- Inner half of a toy robot's hollow left leg, which swings 10 degrees each way to walk. The outer half meets it at x = 30.5 mm.
- Datum: the hip axis; x runs outward from the robot's middle, where the other leg mirrors this one.
- Hip axle: steel, 5 mm, from x = 15. Round it an 8.4 mm boss of the robot's frame ends at x = 15.1. From x = 27.6 a plate with a 7.4 mm hub sits on it inside the leg.
- Crank pin: 5 mm thick, x = 15.0 to 18.2, circling 9.4 mm below the hip with 1.6 mm radius. It swings the leg.
- Foot: turns 10 degrees each way about an axis 40 mm below the hip. Its inner wall, near x = 16, has a 7.4 mm hole.
- The outer half has threaded bosses for 2.2 mm pan-head screws (head 4.2 mm), 9.4 and 40 mm below the hip; the lower one reaches in to x = 42, the upper one to the seam. On the end of each, a 4.1 mm spigot stands 1 mm further in. Both screws enter from the inner side.
- Load: 70 N at the foot, any direction.
- 60,000 a year.

This shell is mostly bearings, so they come first. The hip bore starts at 5.1 mm and runs through a long boss to the plate inside. Below it a blind slot, 5.2 mm wide and 8.7 mm high, takes the crank pin: the pin drives the leg fore and aft, but slides freely up and down.

The upper screw lies on the axis that the pin circles. Its head therefore goes in through the slot's floor, and the pin later covers it. A forced leg loads the slot most when the pin is at the top of its circle, 7.8 mm below the hip: 70 x 40 / 7.8 = 359 N, or 122 N per mm of the pin's 2.95 mm of engagement. The round acetal pin meets a flat wall, so they touch over a width of only about 1 mm, at some 120 MPa. The ABS then dents by up to 0.05 mm, which adds to the slot's 0.2 mm of play. A 12 mm boss backs the slot, and a 2 mm rib ties it to the hip's.

For the ankle, a hollow pivot reaches right across to x = 42, where it meets the outer half's boss. It tapers from 7.3 to 6.65 mm, carries the foot's inner wall, and hides the second screw.

ABS with 1.8 mm walls is moulded with the parting on the seam. Every bore and slot lies along x, so the mould opens without slides.

The model, in FreeCAD:

```python
"""Left leg inner. Heights run from the floor, so the hip axis lies at z = 66; x runs outward from the robot's middle, and the robot faces -y."""

import math
import FreeCAD as App
import Part
from FreeCAD import Vector

FRONT = -1
INNER = -1
SIDES = (1, -1)
LIMB_WALL = 1.8
DRAFT, PIN_DRAFT = 0.8, 0.6
LINE_W, LINE_DEEP = 0.7, 0.4  # engraved panel lines
SMALL = (2.2, 6.5, 4.2, 1.83, 1.7)
SPIGOT, SEAT = 1, 2.8  # a boss enters its mate so far, and the head bears so far from the seam
LEG_SEAM = 30.5


def along(*rows):
    """Rows (height, inner x, outer x, half depth, fullness) of a body that parts on the leg's seam."""
    return tuple((z, -d, d, x0 - LEG_SEAM, x1 - LEG_SEAM, n) for z, x0, x1, d, n in rows)


def flipped(nodes):
    """An outline's twin on the other side."""
    return tuple((-u, v) for u, v in reversed(nodes))


def oblong(u, v, wide, high):
    """An outline with round ends."""
    r = min(wide, high) / 2
    du, dv = wide / 2 - r, high / 2 - r
    turns = [math.radians(15 + 30 * k) for k in range(12)]
    return tuple((u + math.copysign(du, math.cos(t)) + 1.035 * r * math.cos(t), v + math.copysign(dv, math.sin(t)) + 1.035 * r * math.sin(t)) for t in turns)


HIP_Z = 66
CRANK_Z = 56.6
ECCENTRIC = 1.6
ANKLE_Z = 26
HUB_X = 15.25
RUN = 0.1
CRANK_PIN_D = 5
CRANK_PIN_L = 3.2
STUB_X = (3.5, 7.5, 15, 27.6, 33, 36.8)
STUB_D = 5
CARRIER_HUB = 7.4
THIGH = along((39, 19, 40, 10.5, 2.3), (45, 16, 42.5, 12.8, 2.3), (54, 15.6, 43, 13.5, 2.3), (64, 17.7, 41.6, 13.8, 2.5), (70.4, 26.3, 38.8, 12, 2.6), (73.1, 29.8, 33, 2.5, 2.2))
SHIN = along((14, 9.4, 53.6, 22.3, 2.8), (24, 9.7, 53, 22.2, 2.8), (33, 11.8, 50, 20.8, 2.7), (41, 14.5, 46, 16.5, 2.4), (44, 17, 43.5, 13, 2.3), (45, 21, 39, 9, 2.3))
HUB = ((HUB_X, 60.3, 9.5), (LEG_SEAM, 59.8, 10.6))  # x, centre height, radius
CUFF_EDGE = ((4, 16.6), (11, 26), (17, 32.3), (22, 34), (30, 35))
ANKLE_BOSS_D = 9.6
TRUNNION_D = 7.2
CAP_Z, KNEE_Z, KNEE_TAB = 60.4, 48.4, (-8.2, 49.4, 2.2, 4.4)
LEG_SCREW, ANKLE_JOINT_X = (0, CRANK_Z), 42


def lengths(points):
    """The distance run at each point of a line."""
    run = [0.0]
    for a, b in zip(points, points[1:]):
        run.append(run[-1] + math.dist(a, b))
    return run


def span(run, s):
    """The span of a line in which the distance s falls."""
    return max(i for i in range(len(run) - 1) if i == 0 or run[i] <= s)


def spline(points, start, end):
    """A cubic spline with evenly spaced knots and the given end derivatives."""
    last = len(points) - 1
    rates = [start] + [Vector(0, 0, 0)] * (last - 1) + [end]
    for _ in range(40):
        for i in range(1, last):
            rates[i] = ((points[i + 1] - points[i - 1]) * 3 - rates[i - 1] - rates[i + 1]) * 0.25
    poles = [points[0], points[0] + start * (1 / 3)]
    for i in range(1, last):
        poles.append(points[i] * 2 + rates[i] * (2 / 3) - points[i + 1] + rates[i + 1] * (1 / 3))
    poles += [points[-1] - end * (1 / 3), points[-1]]
    line = Part.BSplineCurve()
    line.buildFromPolesMultsKnots(poles, [4] + [1] * (last - 1) + [4], [float(k) for k in range(last + 1)], False, 3)
    return line.toShape()


def section(z, y0, y1, seam, high, n, slope):
    """The outline at height z: y0 to y1 wide on the parting, high across it. n: 2 an ellipse, 4 nearly square. It leans in by slope."""
    y, half = (y0 + y1) / 2, (y1 - y0) / 2
    lean = min(slope * abs(high), 0.6 * half)
    turns = [k * math.pi / 200 for k in range(201)]
    rise = [abs(math.sin(t)) ** (2 / n) if 0 < k < 200 else 0 for k, t in enumerate(turns)]
    fine = [(y + (half - lean * r) * math.copysign(abs(math.cos(t)) ** (2 / n), math.cos(t)), high * r) for t, r in zip(turns, rise)]
    run = lengths(fine)
    nodes = [fine[0]]
    for k in range(1, 12):
        s = run[-1] * k / 12
        i = span(run, s)
        nodes.append([a + (b - a) * (s - run[i]) / (run[i + 1] - run[i]) for a, b in zip(fine[i], fine[i + 1])])
    nodes.append(fine[-1])
    points = [Vector(seam + v, -u, z) for u, v in nodes]
    start, end = (Vector(way * high, lean, 0).normalize() * (run[-1] / 12) for way in (1, -1))
    return Part.Wire([spline(points, start, end), Part.makeLine(points[-1], points[0])])


def rounded(nodes, times):
    """The fair curve that the nodes control: every corner between two of them is rounded off."""
    for _ in range(times):
        nodes = [nodes[0], *([u + (v - u) * t for u, v in zip(a, b)] for a, b in zip(nodes, nodes[1:]) for t in (0.25, 0.75)), nodes[-1]]
    return nodes


def fair(rows, count):
    """Sections along the rounded rows, closer together at the ends, each with its rate of change."""
    rows = rounded(rows, 5)
    run = lengths([(row[0], *(v / 2 for v in row[1:5])) for row in rows])
    sections = []
    for k in range(count):
        t = k / (count - 1)
        s = run[-1] * (t - 0.11 * math.sin(2 * math.pi * t))
        i = span(run, s)
        rate = [v - u for u, v in zip(rows[i], rows[i + 1])]
        sections.append(([u + d * (s - run[i]) / (run[i + 1] - run[i]) for u, d in zip(rows[i], rate)], rate))
    return sections


def inset(row, rate, wall):
    """The section of the surface that lies wall inside this one."""
    leans = [math.atan2(rate[i] * (-1 if i % 2 else 1), rate[0]) for i in range(1, 5)]
    shift = math.sin(sum(leans) / 4)
    steps = [wall * max(1 - shift * math.sin(t), 0) / max(math.cos(t), 0.2) for t in leans]
    return [row[0] + wall * shift, *(row[i] + steps[i - 1] * (1 if i % 2 else -1) for i in range(1, 5)), row[5]]


def body(rows, wall=0.0, count=20, draft=1.5):
    """The inner half of a smooth solid along rows (height, two edges on the parting, two across it, fullness).
    wall: so far inside the skin; a room reaches a little past the parting."""
    wires = []
    for row, rate in fair(rows, count):
        z, y0, y1, x0, x1, n = inset(row, rate, wall)
        steep = min(math.hypot(1, max(abs(rate[1]), abs(rate[2])) / max(rate[0], 1e-6)), 4)
        mid = 0.2 * bool(wall)
        if min(y1 - y0, 2 * (mid - x0)) > 1:
            wires.append(section(z, y0, y1, LEG_SEAM + mid, x0 - mid, n, math.tan(math.radians(draft)) * steep))
    return Part.makeLoft(wires, True, False, False, 8)


def growth(tip, root, draft):
    return abs(root - tip) * math.tan(math.radians(draft))


def peg(at, d, tip, root, draft=DRAFT):
    """A round boss along x, or the pin that makes a hole."""
    base, way = Vector(tip, *at), Vector(root - tip, 0, 0)
    if draft:
        solid = Part.makeCone(d / 2, d / 2 + growth(tip, root, draft), abs(root - tip), base, way)
    else:
        solid = Part.makeCylinder(d / 2, abs(root - tip), base, way)
    return solid.rotated(base, Vector(1, 0, 0), 35)


def bore(at, d, tip, root):
    return peg(at, d, tip, root, 0)


def rib(ys, zs, tip, root, draft=DRAFT, corner=0):
    """A rib or block between two y and two z, or the steel that makes a pocket."""
    (y0, y1), (z0, z1), wires = sorted(ys), sorted(zs), []
    for x, g in ((tip, 0), (root, growth(tip, root, draft))):
        a, b, c, d = y0 - g, y1 + g, z0 - g, z1 + g
        if not corner:
            wires.append(Part.makePolygon([Vector(x, y, z) for y, z in ((a, c), (b, c), (b, d), (a, d), (a, c))]))
            continue
        r = corner + g
        k = r * (1 - math.sqrt(0.5))
        p = [Vector(x, y, z) for y, z in ((a + r, c), (b - r, c), (b, c + r), (b, d - r), (b - r, d), (a + r, d), (a, d - r), (a, c + r))]
        m = [Vector(x, y, z) for y, z in ((b - k, c + k), (b - k, d - k), (a + k, d - k), (a + k, c + k))]
        edges = []
        for i in range(4):
            edges.append(Part.makeLine(p[2 * i], p[2 * i + 1]))
            edges.append(Part.Arc(p[2 * i + 1], m[i], p[(2 * i + 2) % 8]).toShape())
        wires.append(Part.Wire(edges))
    return Part.makeLoft(wires, True, True)


def contour(nodes, grow, x):
    """A closed outline that runs anticlockwise, with a parabola round each node, moved outward by grow."""
    spans = []
    for k in range(len(nodes)):
        a, b, c = (Vector(*nodes[i], 0) for i in (k - 2, k - 1, k))
        m, n = ((q - p).normalize().cross(Vector(0, 0, 1)) for p, q in ((a, b), (b, c)))
        poles = (a + b) * 0.5 + m * grow, b + (m + n) * (grow / (1 + m.dot(n))), (b + c) * 0.5 + n * grow
        parabola = Part.BezierCurve()
        parabola.setPoles([Vector(x, p.x, p.y) for p in poles])
        spans.append(parabola.toShape())
    return Part.Wire(spans)


def below(edge, tip, root, draft):
    """All that lies under a rounded edge line, which rises by its draft toward root."""
    wires = []
    for x, up in ((tip, 0), (root, growth(tip, root, draft))):
        nodes = rounded([(y, z + up) for y, z in edge], 2)
        points = [Vector(x, y, z) for y, z in nodes]
        line = Part.BSplineCurve()
        line.interpolate(Points=points, Parameters=lengths(nodes))
        corners = [points[-1], Vector(x, edge[-1][0], -20), Vector(x, edge[0][0], -20), points[0]]
        wires.append(Part.Wire([line.toShape(), *(Part.makeLine(a, b) for a, b in zip(corners, corners[1:]))]))
    return Part.makeLoft(wires, True, True)


def loop(nodes, tip, root, wide=LINE_W):
    """A narrow blade along a closed line."""
    outer, inner = (Part.Face(contour(nodes, g, tip)).extrude(Vector(root - tip, 0, 0)) for g in (wide / 2, -wide / 2))
    return outer.cut(inner)


def engraving(blade, surface, inward):
    """The tool that sinks a line into a surface; inward: a step into it."""
    return blade.cut(surface.translated(inward))


def head_boss(at, screw, seam, way):
    return peg(at, screw[2] + 2.9, seam - way * 0.5, seam + way * 45)


def head_well(at, screw, seam, way, seat=SEAT):
    """The socket for a spigot, the screw's hole, and the well in which its head lies."""
    socket, hole, well = 0.925 * screw[0] + 0.1, screw[0] / 2 + 0.15, screw[2] / 2 + 0.25
    return [
        bore(at, 2 * socket, seam - way, seam + way * (SPIGOT + 0.1)),
        bore(at, 2 * hole, seam, seam + way * (seat + 1)),
        peg(at, 2 * well, seam + way * seat, seam + way * 45),
    ]


ANKLE, HIP = (0, ANKLE_Z), (0, HIP_Z)


def thigh(wall):
    return body(THIGH, wall, 16)


def shin(wall):
    return body(SHIN, wall, 14)


def leg_skin(wall):
    rings = []
    for (x, z, r), step in zip(HUB, (wall, 0.2 * bool(wall))):
        ring = Part.makeCircle(r - wall)
        ring.Placement = App.Placement(Vector(x + step, 0, z), App.Rotation(Vector(1, 1, 1), 120))
        rings.append(Part.Wire([ring]))
    skin = shin(wall).fuse(thigh(wall)).removeSplitter()
    return skin.fuse(Part.makeLoft(rings, True)).removeSplitter()


def cuff():
    """The shin's lower edge, which clears the instep and the heel."""
    return below(flipped(CUFF_EDGE) + CUFF_EDGE, LEG_SEAM - INNER, LEG_SEAM + INNER * 28, 2)


def ankle_well():
    r, seat = SMALL[2] / 2 + 0.15, ANKLE_JOINT_X - SEAT
    return peg(ANKLE, 2 * r, seat, 5, PIN_DRAFT)


def crank_slot():
    """The crank's pin runs in it, and the leg's screw is driven through it."""
    r, reach = CRANK_PIN_D / 2 + 0.08, ECCENTRIC + 0.15
    return rib((-r, r), (CRANK_Z - reach - r, CRANK_Z + reach + r), HUB_X + CRANK_PIN_L + 0.1, HUB_X - 1, PIN_DRAFT, r - 0.1)


def groove(rows, z, spread, ways=(FRONT,), wide=LINE_W):
    """A level line on a leg's front or back. It is deepest on the seam, and runs out where its floor, a wider body, leaves the skin."""
    floor = body(tuple((h, y0 + LINE_DEEP, y1 - LINE_DEEP, spread * x0, spread * x1, n) for h, y0, y1, x0, x1, n in rows), 0, 16)
    blocks = [Part.makeBox(10, 20, wide, Vector(LEG_SEAM - 10, min(way * 5, way * 25), z - wide / 2)) for way in ways]
    return [block.cut(floor) for block in blocks]


def leg_inner():
    carrier_x = STUB_X[3] - 0.2
    room = leg_skin(LIMB_WALL).fuse(peg(HIP, CARRIER_HUB + 0.5, carrier_x, LEG_SEAM + 0.2)).removeSplitter()
    room = room.cut([head_boss(LEG_SCREW, SMALL, LEG_SEAM, INNER), peg(HIP, STUB_D + 3.2, carrier_x, HUB_X), peg(LEG_SCREW, 12, HUB_X + CRANK_PIN_L + 1.6, HUB_X)])
    room = room.cut(rib((-1, 1), (CRANK_Z, HIP_Z), carrier_x - 0.5, HUB_X))  # ties the two bosses together

    shell = leg_skin(0)
    shell = shell.fuse(peg(ANKLE, ANKLE_BOSS_D, 8.9, 12.5, 12)).removeSplitter()
    shell = shell.cut(engraving(loop(oblong(*KNEE_TAB), 10, 28, 0.6), thigh(0), Vector(LINE_DEEP, 0, 0)))
    shell = shell.cut(groove(THIGH, KNEE_Z, 1.1) + groove(THIGH, CAP_Z, 1.1, SIDES))
    shell = shell.cut([room, cuff()])
    shell = shell.fuse(peg(ANKLE, TRUNNION_D - 0.55, ANKLE_JOINT_X, 10.5, PIN_DRAFT)).removeSplitter()  # the ankle's pivot
    shell = shell.cut([crank_slot(), *head_well(LEG_SCREW, SMALL, LEG_SEAM, INNER), peg(HIP, STUB_D + RUN, HUB_X - 1, LEG_SEAM, PIN_DRAFT)])
    shell = shell.cut([ankle_well(), bore(ANKLE, SMALL[0] + 0.3, 30, ANKLE_JOINT_X + 1), bore(ANKLE, 1.85 * SMALL[0] + 0.2, ANKLE_JOINT_X - SPIGOT - 0.1, ANKLE_JOINT_X + 1)])
    return shell.removeSplitter()


result = leg_inner()
Part.show(result)
```
